- Holds a spin-on return filter in front of a hydraulic oil tank.
- The tank's front is an upright steel plate, 8 thick, part of a welded tank.
- The filter's head has a flat top with two M8 threads, 12 deep and 50 apart, in a line parallel to the tank's front and 115 out from it. The head reaches 32 to either side of that line and 55 along it each way.
- The tank's top flange begins 11 above the head's top face.
- Filter with oil: about 4 kg, shaken by driving. The can is unscrewed by hand from below, so the head must not twist.
- One a vehicle, five a year.

Only 11 mm lies between the filter's top and the tank's flange, which leaves little room for a gusset above, and the load is too small to need one below. A single flat plate does it, standing straight out from the tank.

Eight millimetres of S235 is plenty: 4 kg at 115 from the weld bends an 80 wide plate with 4.5 N m, or 5 MPa, which leaves ample reserve for shaking. Unscrewing the can twists the plate in its own plane, where its 80 width makes it stiff.

It is 150 long, so it reaches 35 past the bolts, just beyond the head's far side. Two 9 mm holes, 50 apart, take M8 x 16 bolts from above, and 8 mm of each goes into the head's 12 mm threads. The plate is laser-cut, welded to the tank's front and painted with it.

CAD program (CadQuery, mm):

```python
"""Filter bracket. The origin lies midway between the two bolts, on the head's top face, with Z up; the tank's front is at x = -115."""

import cadquery as cq

SIDES = (-1, 1)
TANK = (412, 580, 383)
TANK_X = 449
FILTER_AT = (770, 120)
FILTER_PITCH = 50
FILTER_BRACKET = (150, 80, 8)
CLEAR = {3: 3.4, 4: 4.5, 5: 5.5, 6: 6.6, 8: 9, 10: 11, 12: 13.5}
TANK_FRONT = TANK_X + TANK[0] / 2

FILTER_SCREWS = [(0, s * FILTER_PITCH / 2) for s in SIDES]


def make_filter_bracket():
    return (
        cq.Workplane("XY")
        .box(*FILTER_BRACKET, centered=(False, True, False))
        .translate((TANK_FRONT - FILTER_AT[0], 0, 0))
        .faces(">Z")
        .workplane(origin=(0, 0, 0))
        .pushPoints(FILTER_SCREWS)
        .hole(CLEAR[8])
    )


result = make_filter_bracket()
```
